This arm holds a motor off the body of a folding quadcopter; 200,000 a year. Datum: hinge axis at the beam's underside, x along the arm. It turns on a 3 mm pin between a boss at z 2.4 and a shell at z 9.55, whose edge is at z 7.8; a slot stops its root, y 0 to −10, after 116°. A washer below pushes two teeth up with 3 to 7 N. They are 0.9 mm wide at the tip with 40° flanks, and reach z 2.9 at radii 2.65 to 4.25 mm, 27.5° from the open arm. The motor at (74.8, −5) lifts 0.77 N; its 17.5 mm base has three M1.6 threads on a 9.4 mm circle, its 18.5 mm bell starts 3.8 mm up, and its shaft, with a 2.8 mm clip, ends 0.9 mm below the base. Three 0.7 mm leads leave upward beside the hinge. A cover screws on below at (76.5, 1.3), (76.5, −11.3) and (28.8, −5), with 1.7 x 5 mm thread-forming screws; their heads bear at z −2.4, −2.4 and 0.6 on 1 mm of cover. From x 78.8 outward the cover has a socket for the 8 x 3 mm tongue of a propeller guard; the arm roofs it at z 0.

Stiffness for little mass asks for a hollow beam. This one is 10 mm wide under a ridged roof 10 mm high, open below for the leads and the mould's core. ABS with walls of about 1 mm suits it.

At the root the beam becomes a flat tongue from z 2.5 to 7.5. A collar carries the bore up to z 9.5, so the pin guides it over 6.7 mm, above the chamfer at the bore's mouth; 0.06 mm of play there becomes 0.7 mm at the motor.

The notches are 0.7 mm deep, but the teeth stand only 0.4 mm in them. I set the notches 0.25 mm aside, so the teeth rest on a flank and push the root onto its stop, open and folded.

The leads' channel stops just outside the teeth's track and opens into a pocket in the tongue's top. The motor sits on a 1.1 mm floor at z 4.3. Its bell then starts at z 8.1, 0.6 mm above the pod's rim.

The part in CadQuery (millimetres):

```python
"""Arm A."""

import math
import cadquery as cq

WALL = 1.1
THIN = 1.0
DRAFT = 1.0
CORNER_R, ROOT_R = 0.55, 0.35  # inside corners between walls, and at the roots of ribs
PILOT_D = 1.35
BOSS_D = 3.6
WELL_FLOOR = 1.0
PILOT_DEEP = 4.8
ARM_SWEEP, ARM_REACH, ARM_OFFSET = 27.5, 74.8, 5.0  # the beam lies ARM_OFFSET beside its pivot
FRONT_FOLD, REAR_FOLD = 115.5, 116.0
ARM_W, ARM_H, ARM_RIDGE, TONGUE_Z, RING_R = 10.0, 7.5, 10.0, 2.5, 4.7
RIDGE_FOOT, RIDGE_START, RAMP_START, RAMP_END = 11.5, 15.5, 12.2, 15.4
PIN_BOSS_D = 5.0
COLLAR_TOP = 9.5
PIN_RUN = 3.06
ROOT_WALL, WAY_W, WAY_ANGLE, WAY_R, WAY_FLOOR, WAY_ROOF = 2.6, 3.0, 30, 5.0, 4.0, 5.4  # the leads' way through the tongue
TONGUE = [(-2.5, -3.98, 0), (7, -ARM_W, 4), (RAMP_END - 1, -ARM_W, 0), (RAMP_END - 1, 0, 0), (10.5, 0, 6), (2.2, 4.15, 0)]
WASHER_T = 0.8
WASHER_Z = 1.5
TOOTH_H, TOOTH_TIP, TOOTH_FLANK, NOTCH_H = 0.6, 0.9, 40, 0.7  # its two teeth and the arm's notches
CLICK = WASHER_Z + WASHER_T + TOOTH_H - TONGUE_Z  # how deep the teeth stand in the notches
POD_D = 20.5
POD_FLOOR = 4.3
POD_BLEND = 3.0
POD_SCREWS, BEAM_SCREW, POD_SEAT, BEAM_SEAT = [(1.7, 6.3), (1.7, -6.3)], (-46, 0), -2.4, 0.6  # from the motor's axis
GUARD_END = 4.0
BELL_D = 18.5
MOTOR_PCD = 9.4


def slope(degrees):
    return math.tan(math.radians(degrees))


def turned(x, y, degrees):
    c, s = math.cos(math.radians(degrees)), math.sin(math.radians(degrees))
    return x * c - y * s, x * s + y * c


def oblong(width, length, x=0.0, y=0.0):
    return [(x + a * width / 2, y + b * length / 2, 0) for a, b in ((-1, -1), (1, -1), (1, 1), (-1, 1))]


def outline(corners, height, inset=0.0):
    """The wire through counter-clockwise corners (x, y, radius), moved in by inset."""
    ends = []
    for k, (x, y, radius) in enumerate(corners):
        here = cq.Vector(x, y, height)
        come = (here - cq.Vector(*corners[k - 1][:2], height)).normalized()
        go = (cq.Vector(*corners[(k + 1) % len(corners)][:2], height) - here).normalized()
        turn = math.atan2(come.cross(go).z, come.dot(go))
        inward = cq.Vector(-come.y - go.y, come.x + go.x, 0).normalized()
        here = here + inward * (inset / math.cos(turn / 2))
        if radius:
            r = math.copysign(max(radius - inset * math.copysign(1, turn), 0.3), turn)
            reach = r * math.tan(turn / 2)
            ends.append((here - come * reach, here + inward * (r / math.cos(turn / 2) - r), here + go * reach))
        else:
            ends.append((here,))
    edges = []
    for k, points in enumerate(ends):
        if len(points) == 3:
            edges.append(cq.Edge.makeThreePointArc(*points))
        edges.append(cq.Edge.makeLine(points[-1], ends[(k + 1) % len(ends)][0]))
    return cq.Wire.assembleEdges(edges)


def lofted(*wires):
    return cq.Workplane(obj=cq.Solid.makeLoft(list(wires), True)).clean()


def drafted(corners, start, end, draft=DRAFT):
    """A prism that narrows from start toward end."""
    return lofted(outline(corners, start), outline(corners, end, abs(end - start) * slope(draft)))


def peg(x, y, start, end, d, draft=0.0):
    """A round post or hole, d across at start and wider by its draft toward end."""
    seat, way = cq.Vector(x, y, start), cq.Vector(0, 0, math.copysign(1, end - start))
    length = abs(end - start)
    if draft:
        return cq.Workplane(obj=cq.Solid.makeCone(d / 2, d / 2 + length * slope(draft), length, seat, way))
    return cq.Workplane(obj=cq.Solid.makeCylinder(d / 2, length, seat, way))


def under(line, drop=0.0):
    """All that lies below a side outline."""
    points = [(line[0][0], -60), (line[-1][0], -60), *((u, z - drop) for u, z in line[::-1])]
    return cq.Workplane("XZ").polyline(points).close().extrude(120, both=True)


def coved(room, mouth, radius=CORNER_R):
    """A room that is open at the level mouth, with its floor and its corners rounded."""
    return room.edges().filter(lambda edge: abs(edge.Center().z - mouth) > 0.01).fillet(radius)


def rooted(feature, floor, radius=ROOT_R):
    """A boss or rib that is sunk into a level floor or ceiling, with a fillet round its root."""
    box = feature.val().BoundingBox()
    into = math.copysign(1, floor - box.center.z)

    def plate(spare):
        level = cq.Workplane("XY", origin=(box.center.x, box.center.y, floor))
        return level.rect(box.xlen + 2 * spare, box.ylen + 2 * spare).extrude(into * spare)

    post = plate(2).union(feature)
    face = post.faces("|Z").filter(lambda face: abs(face.Center().z - floor) < 0.01).val()
    root = [edge for wire in face.innerWires() for edge in wire.Edges()]
    return post.newObject(root).fillet(radius).cut(plate(3))


def pilot(x, y, mouth, end):
    """The cored hole in which a screw forms its thread."""
    return peg(x, y, mouth, end, PILOT_D, -0.8)


def bore(x, y, mouth, end, d, lead_in):
    """A pin's hole with a chamfer at its mouth."""
    return peg(x, y, mouth, end, d).union(peg(x, y, mouth + math.copysign(lead_in, end - mouth), mouth, d, 45))


def beam_section(x, wall=0.0):
    """Across the arm: leaning sides under a gabled top."""
    half, low = ARM_W / 2 - wall, -1.0
    eave, ridge = ARM_H - 0.7 * wall, ARM_RIDGE - 1.1 * wall
    foot = half + slope(0.6) * (TONGUE_Z - low)
    shoulder = half - slope(0.6) * (eave - TONGUE_Z)
    corners = [(-foot, low), (foot, low), (shoulder, eave), (0.5, ridge), (-0.5, ridge), (-shoulder, eave)]
    return cq.Wire.makePolygon([cq.Vector(x, y - ARM_OFFSET, z) for y, z in corners], close=True)


ARM_EDGE = [(-20, TONGUE_Z), (RAMP_START, TONGUE_Z), (RAMP_END, 0), (110, 0)]


def motor_screws():
    return [turned(MOTOR_PCD / 2, 0, 120 * k) for k in range(3)]


def make_pod(x, y):
    """The pod, round the motor's axis, blended into the end of the beam."""
    r, half = POD_D / 2, (ARM_W - 0.2) / 2
    blend_x, blend_y = -math.sqrt((r + POD_BLEND) ** 2 - (half + POD_BLEND) ** 2), half + POD_BLEND
    touch_x, touch_y = blend_x * r / (r + POD_BLEND), blend_y * r / (r + POD_BLEND)
    return (
        cq.Workplane("XY", origin=(x, y, 0))
        .moveTo(-r - POD_BLEND, -half)
        .lineTo(blend_x, -half)
        .tangentArcPoint((touch_x, -touch_y), relative=False)
        .threePointArc((r, 0), (touch_x, touch_y))
        .tangentArcPoint((blend_x, half), relative=False)
        .lineTo(-r - POD_BLEND, half)
        .close()
        .extrude(ARM_H, taper=DRAFT)
        .faces(">Z")
        .edges()
        .chamfer(0.35)
    )


def lead_channel():
    """Under the tongue. It ends outside the track of the washer's teeth, where it opens into a pocket in the top."""
    half, bend = WAY_W / 2, ARM_OFFSET / slope(WAY_ANGLE)
    skew = half * slope(WAY_ANGLE / 2)
    corners = [(*turned(WAY_R, -half, -WAY_ANGLE), 0), (bend - skew, -ARM_OFFSET - half, 6), (RAMP_END, -ARM_OFFSET - half, 0),
               (RAMP_END, half - ARM_OFFSET, 0), (bend + skew, half - ARM_OFFSET, 3), (*turned(WAY_R, half, -WAY_ANGLE), 0)]
    return drafted(corners, WAY_ROOF, -0.5, -DRAFT)


def tooth(low, height, aside=0.0):
    """Across a tooth of the click washer, or a notch for it."""
    foot = TOOTH_TIP / 2 + height * slope(TOOTH_FLANK)
    return [(aside - foot, low), (aside + foot, low), (aside + TOOTH_TIP / 2, low + height), (aside - TOOTH_TIP / 2, low + height)]


def make_arm_a():
    mx, my = ARM_REACH, -ARM_OFFSET
    ramp = [(0, ARM_H - 0.01), (RIDGE_FOOT, ARM_H - 0.01), (RIDGE_START, ARM_RIDGE), (RIDGE_START + 1, ARM_RIDGE + 1), (110, ARM_RIDGE + 1)]
    past = (NOTCH_H - CLICK) * slope(TOOTH_FLANK)  # the teeth rest on a flank, and press the arm onto its stop

    arm = peg(0, 0, TONGUE_Z, ARM_H, 2 * RING_R + 0.06, -DRAFT).union(drafted(TONGUE, TONGUE_Z, ARM_H, 0.6))
    beam = (
        lofted(beam_section(RIDGE_FOOT), beam_section(mx - POD_D / 2 + 1.5))
        .intersect(under(ramp))
        .cut(peg(mx, my, ARM_H - 0.4, 12, POD_D - 0.6, 25))
    )
    arm = arm.union(beam).union(make_pod(mx, my)).cut(under(ARM_EDGE))

    sunk = [(RIDGE_FOOT + 0.6, my - 3.4, 0.3), (RIDGE_START - 0.3, my, 0.3), (RIDGE_FOOT + 0.6, my + 3.4, 0.3)]  # the triangle in the ramp
    arm = arm.cut(drafted(sunk, ARM_H, ARM_RIDGE, -3).cut(under(ramp, 0.35)))
    arm = arm.union(peg(0, 0, COLLAR_TOP, ARM_H - 0.5, PIN_BOSS_D, DRAFT))  # collar
    arm = arm.cut(bore(0, 0, TONGUE_Z, 12, PIN_RUN, 0.3))

    # the channel for the leads
    hollow = lofted(beam_section(RAMP_END + 2, THIN), beam_section(mx - POD_D / 2, THIN))
    channel = (
        coved(hollow, -1)
        .cut(peg(mx, my, -1, 12, POD_D + 1.4, 3))
        .union(coved(lead_channel(), -0.5))
        .union(coved(drafted(oblong(5.4, ARM_W - 2 * ROOT_WALL, RAMP_END + 0.7, my), -0.5, ARM_H - THIN - 0.1), -0.5))  # thick walls where the root meets its stops
        .union(drafted(oblong(3, WAY_W - 0.2, WAY_R - 0.85), WAY_FLOOR, ARM_H + 0.5, -DRAFT).rotate((0, 0, 0), (0, 0, 1), -WAY_ANGLE))
        .union(coved(drafted(oblong(8, ARM_W - 2 * THIN - 0.3, mx - POD_D / 2, my), -1, POD_FLOOR - WALL), -1))
        .union(coved(peg(mx, my, -1, POD_FLOOR - WALL, POD_D - 2 * THIN, -1), -1))
    )
    arm = arm.cut(channel)

    for side in (1, -1):  # the roof of the guard's socket
        rib = oblong(POD_D / 2 - GUARD_END - 1, THIN, mx + (POD_D / 2 + GUARD_END - 1) / 2, my + side * 2.6)
        arm = arm.union(rooted(drafted(rib, 0, POD_FLOOR - 0.5, -0.6), POD_FLOOR - WALL))
    arm = arm.cut(coved(peg(mx, my, POD_FLOOR, 12, BELL_D - 0.3, 1), 12, ROOT_R))  # the motor's seat

    for x, y in POD_SCREWS:
        arm = arm.union(rooted(peg(mx + x, my + y, POD_SEAT + WELL_FLOOR, POD_FLOOR - 0.5, BOSS_D, DRAFT), POD_FLOOR - WALL))
    arm = arm.union(peg(mx + BEAM_SCREW[0], my, BEAM_SEAT + WELL_FLOOR, ARM_RIDGE - 0.9, BOSS_D - 0.2, DRAFT))
    for x, y in POD_SCREWS:
        arm = arm.cut(pilot(mx + x, my + y, POD_SEAT, POD_SEAT + WELL_FLOOR + PILOT_DEEP))
    arm = arm.cut(pilot(mx + BEAM_SCREW[0], my, BEAM_SEAT, BEAM_SEAT + WELL_FLOOR + 6))

    # for the motor's clip, screws and leads
    low = POD_FLOOR - WALL - 0.1
    round_holes = (
        cq.Workplane("XY", origin=(mx, my, low))
        .circle(2.4)
        .pushPoints(motor_screws())
        .circle(0.9)
        .extrude(WALL + 0.2)
    )
    lead_hole = cq.Workplane("XY", origin=(mx - 6.4, my, low)).rect(3.4, 3.6).extrude(WALL + 0.2).edges("|Z").fillet(1)
    arm = arm.cut(round_holes).cut(lead_hole)

    for angle, aside in ((ARM_SWEEP, past), (ARM_SWEEP - (FRONT_FOLD + REAR_FOLD) / 2, -past)):  # the notches of the detent, open and folded
        notch = (
            cq.Workplane("YZ")
            .workplane(offset=PIN_BOSS_D / 2)
            .polyline(tooth(TONGUE_Z - 0.1, NOTCH_H + 0.1, aside))
            .close()
            .extrude(RING_R + 0.1 - PIN_BOSS_D / 2)
        )
        for opposite in (0, 180):
            arm = arm.cut(notch.rotate((0, 0, 0), (0, 0, 1), angle + opposite))
    return arm


result = make_arm_a()
```
